Each folding blade of a drone's propeller turns by hand on a fixed steel sleeve of 7.96 mm, between two aluminium clamp plates whose faces are 10.7 mm apart and whose ends are rounded to a 12 mm radius about the sleeve. The blade's eye is 30 mm across and 9 mm thick, of glass-filled plastic with a steel bush, and a disc spring 18 mm across, 0.7 mm high as fitted, presses with 250 N above it. One of these pieces is needed on each face of the eye, to let it turn smoothly with steady friction and without wearing plate or plastic, dry and outdoors; that makes 2,400 a year.

Dry, smooth turning against aluminium, steel and filled plastic points to acetal, which slides well without oil and hardly swells in rain.

Eye and spring take 9.7 of the 10.7 mm between the plates, which leaves 0.5 mm for each washer. That is a stock sheet thickness, so the washers are laser-cut flat and need no other work.

The 8.1 mm bore runs free on the sleeve. The outside is 20 mm: the spring's rim, at 18 mm, then stands wholly on the washer and can't dig into the blade, while the washer stays inside the 24 mm ends of the plates. Over that ring 250 N makes just under 1 MPa on the lower washer. The upper one is pressed harder along the spring's rim, so its creep has to be tested.

The part in build123d (millimetres):

```python
"""Friction washer."""

from build123d import *

ROOT_HOLE = 8.1
WASHER_D, WASHER_T = 20, 0.5


def turned(profile):
    """A solid of revolution about z, from its half section (radius, z)."""
    with BuildPart() as part:
        with BuildSketch(Plane.XZ) as section:
            Polygon(*profile, align=None)
        revolve(section.sketch, Axis.Z)
    return part.part


def ring(bore, outside, z0, z1, edge=0.0):
    """A plain ring, with its four edges broken if asked."""
    a, b = bore / 2, outside / 2
    if not edge:
        return turned([(a, z0), (b, z0), (b, z1), (a, z1)])
    return turned([(a + edge, z0), (b - edge, z0), (b, z0 + edge), (b, z1 - edge), (b - edge, z1), (a + edge, z1), (a, z1 - edge), (a, z0 + edge)])


result = ring(ROOT_HOLE, WASHER_D, 0, WASHER_T)
```
